Rear cover for a driverless truck's drive and controls. Origin: steering axis at the deck's top; x aft, z up.

- Fit between side plates 784 mm apart. Their rear edges follow a 145 mm radius about (−63, 402), then run down to x = 110 at the deck.
- Meet the console, whose rear edge rises from x = −42, z = 556 to x = −55, z = 586.
- Screw to two stays at y = ±150. Their faces pass x = 228 at the deck and lean forward 4°; M6 threads lie 130 and 290 mm up the slope.
- Clear a hand-control column turning within 48.5 mm radius about x = 280, from z = 25 to 156; its hinge pin's head, 22 mm across at z = 55, turns within 50 mm.
- Clear ballast up to z = 300, with corners at (185, ±295) and (105, ±372), and leads up to z = 500.
- Hold a 22 mm key switch reachable from behind.
- Take knocks indoors; lift off for service. 200 a year.

A large, rounded cover at 200 a year suits thermoforming: one raised tool and tough ABS sheet. The sheet starts at 5 mm, and I design for a 2.7 mm wall after a draw of about 271 mm. The sides taper 3° so the hood leaves the tool.

The back leans 4° like the stays, and its middle 450 mm is flat across, so all four screws seat squarely. It passes the turning column with about 2.5 mm to spare. Above, it rounds over on a 271 mm radius to a crown 596 mm above the deck. Elliptic shoulders lead from there to the side plates and give the ballast corners room. The side edges tuck in 6 mm below the plates' curved edges.

The bottom is open, and so is the front below z = 550. The foot is sawn 0.4 mm clear of the deck, and the holes are drilled in a jig. The key switch sits on the centre line near the crown, tilted 20° toward the operator.

The front rim stands upright at x = −40 while the console's edge leans away, so the rim alone would leave a slot at least 16 mm wide along the crown, open to the drive and its live terminals. A 3 mm ABS strip, cut to the rim's curve and bonded inside the rim, closes it. The strip reaches down to z = 550, which leaves about 2 mm at the console's lower edge and passes above the leads. It is a piece of its own because, formed with the hood, it would lock the hood on the tool; the model draws the two as one.

The model, in CadQuery:

```python
"""Hood. Its origin is on the deck's top, 40 mm ahead of the steering axis.

The places of the side plates, deck, crown and hood front below are measured from the truck's front axle and the floor.
"""

import math
import cadquery as cq

HALF, SIDE_T = 400, 8  # half the body's width
INSIDE = HALF - SIDE_T
SIDE_FRONT, SIDE_HIGH, SLOPE = 103, 620, 13  # the side plate's front edge, its height there and its top edge's rise in degrees
SIDE_REAR, SIDE_R, LEAN = 1190, 145, 4  # its rear edge, upper corner and forward lean
DECK_Z = 280
FAR = (0, 1, 0)
BOTH = (-1, 1)
CLEAR = {3: 3.4, 4: 4.5, 5: 5.5, 6: 6.6, 8: 9, 10: 11, 12: 13.5, 16: 17.5}
PANEL_HOLE = 22.5


def sin(degrees):
    return math.sin(math.radians(degrees))


def cos(degrees):
    return math.cos(math.radians(degrees))


def tan(degrees):
    return math.tan(math.radians(degrees))


def polar(r, degrees):
    return r * cos(degrees), r * sin(degrees)


def grid(xs, ys):
    return [(x, y) for x in xs for y in ys]


SIDE_RUN = (SIDE_REAR - SIDE_FRONT - (SIDE_HIGH - DECK_Z) * tan(LEAN)) / (1 + tan(SLOPE) * tan(LEAN))
SIDE_CORNER = (SIDE_FRONT + SIDE_RUN, SIDE_HIGH + SIDE_RUN * tan(SLOPE))
SIDE_CENTRE = cq.Vector(SIDE_CORNER) + cq.Vector(polar(SIDE_R / sin((90 - SLOPE + LEAN) / 2), 225 + (SLOPE + LEAN) / 2))
HOOD_FRONT = 1040
HOOD_T = 2.7
HOOD_DRAFT = 3
HOOD_STRIP_T, HOOD_STRIP_Z = 3, 550  # bonded inside the front rim, down to this height; drawn as one with the hood
CROWN_X, CROWN_Z, CROWN_R = SIDE_CENTRE.x, 605, 271  # the hood's round back
HOOD_FLAT = 225  # half the width of its flat middle
HOOD_SCREW_Y, HOOD_SCREW_UP = 150, (130, 290)
HOOD_SCREWS = grid((-HOOD_SCREW_Y, HOOD_SCREW_Y), HOOD_SCREW_UP)
KEY_ANGLE = 70
HOOD_BACK = cq.Plane(
    origin=(CROWN_X + CROWN_R / cos(LEAN) + (CROWN_Z - DECK_Z) * tan(LEAN) - HOOD_FRONT, 0, 0),
    xDir=FAR,
    normal=(cos(LEAN), 0, sin(LEAN)),
)  # x across, y up the back
KEY_AT = cq.Plane(
    origin=(CROWN_X + CROWN_R * cos(KEY_ANGLE) - HOOD_FRONT, 0, CROWN_Z + CROWN_R * sin(KEY_ANGLE) - DECK_Z),
    xDir=FAR,
    normal=(cos(KEY_ANGLE), 0, sin(KEY_ANGLE)),
)
STEPS = 16  # spans along the round back and across each shoulder


def hood_form(wall=0):
    """The untrimmed hood as a solid: elliptic shoulders join the side plates' edges to the crown. With wall: the room inside."""
    def profile(z, r):
        """Points along the round back, then the foot and the heel."""
        arc = [(CROWN_X + r * cos(a), z + r * sin(a)) for a in (90 - (90 - LEAN) * i / STEPS for i in range(STEPS + 1))]
        end_x, end_z = arc[-1]
        return [*arc, (end_x + (end_z - DECK_Z + 20) * tan(LEAN), DECK_Z - 20), (CROWN_X, DECK_Z - 20)]

    def row(points, side, y=None):
        return [cq.Vector(x - HOOD_FRONT, side * (y or INSIDE - 1 - wall - (x - HOOD_FRONT) * tan(HOOD_DRAFT)), z - DECK_Z) for x, z in points]

    edge, crown = profile(SIDE_CENTRE.y, SIDE_R - 6), profile(CROWN_Z, CROWN_R - wall)

    def section(side, turn):
        """The outline at a turn round the shoulder's ellipse: 0 at the side plate, 90 at the flat middle."""
        s, c = sin(turn), cos(turn)
        rows = zip(row(edge, side), row(crown, side), row(crown, side, HOOD_FLAT))
        points = [low * (1 - s) + corner * (s + c - 1) + flat * (1 - c) for low, corner, flat in rows]
        *arc, foot, heel = points
        return cq.Wire.assembleEdges([
            cq.Edge.makeSpline(arc, parameters=[i / STEPS for i in range(STEPS + 1)]),
            cq.Edge.makeLine(arc[-1], foot),
            cq.Edge.makeLine(foot, heel),
            cq.Edge.makeLine(heel, arc[0]),
        ])

    form = cq.Workplane(obj=cq.Solid.makeLoft([section(side, 90) for side in BOTH], True))
    for side in BOTH:
        shoulder = cq.Solid.makeLoft([section(side, 90 * i / STEPS) for i in range(STEPS + 1)])
        form = form.union(cq.Workplane(obj=shoulder), clean=False, tol=1e-4)
    return form


def block(x0, x1, z0, z1):
    """A block over the body's whole width."""
    return cq.Workplane("XY", origin=(x0, 0, z0)).box(x1 - x0, 2 * HALF, z1 - z0, centered=(False, True, False))


def make_hood():
    # leaves the strip, which closes the slot behind the console
    room = hood_form(HOOD_T).cut(block(-50, HOOD_STRIP_T, HOOD_STRIP_Z, 700), clean=False)
    screws = cq.Workplane(HOOD_BACK).workplane(offset=3).pushPoints(HOOD_SCREWS).circle(CLEAR[6] / 2).extrude(-10)
    key = cq.Workplane(KEY_AT).workplane(offset=3).circle(PANEL_HOLE / 2).extrude(-10)
    return hood_form().intersect(block(0, 400, RIM_GAP, 700), clean=False).cut(room).cut(screws).cut(key)


RIM_GAP = 0.4  # the sawn rims of hood and console stand clear of the steel

result = make_hood()
```
